- Face seal for three screwed joints on the outlet of a sprayer's tank. One size must serve all three.
- Two joints lead to pumps. The port's end face is 32 mm across with a 23.7 mm bore, and the pump's inlet face is 29 mm across.
- The third joint is a drain. Its port has a 25.4 mm bore and is closed by a flat cap. A strainer's foot, 22.6 mm across, passes through the seal and rests on the cap.
- All three are closed by M32 × 2 threads, whose inside surrounds the seal.
- The closed gap is 1.6 mm.
- Liquid: pesticides with solvents, and fertilisers, at little more than the tank's own head.
- The drain is opened by hand, often daily.
- Needed: 60,000 a year.

Pesticide solvents swell ordinary rubbers, so I choose FKM. A flat ring cut from 2 mm sheet is enough at this low pressure. Closed to 1.6 mm, it is squeezed by 20%.

The drain sets the bore. The strainer's foot is 22.6 mm, and a 23 mm hole lets it through with 0.2 mm all round. In the pump joints the same hole lies just inside the port's 23.7 mm bore, so the ring hardly narrows the flow.

The crests inside the thread set the outside, at 30.2 mm. The thread's 32 mm is its root, and the crests inside an M32 × 2 nut stand at 29.8 mm. They would bite 0.9 mm all round into a ring of 31.6 mm, just under the root, and the pump's nut could drag or tear the rim as it turns. At 30.2 mm the nut or cap still keeps the ring centred, and the rubber catches the crests by only 0.2 mm, so it tends to stay in the drain cap when that comes off.

The sealing band is about 2.7 mm wide at the pumps, between the port's bore and the 29 mm inlet face, and about 2 mm at the drain, where the port's unbroken face ends at the root of its thread, 29.5 mm across. Both sides are alike, so it cannot be fitted the wrong way round.

CAD program (OpenSCAD, mm):

```openscad
// Port seal.

$fn = 96;

PORT_D = 32;

outside = PORT_D - 1.8;  // the crests inside the M32 x 2 nut and cap, at 29.8, just catch it
inside = 23;
length = 2;
eps = 0.01;

difference() {
    cylinder(d = outside, h = length);
    translate([0, 0, -eps])
        cylinder(d = inside, h = length + 2 * eps);
}
```
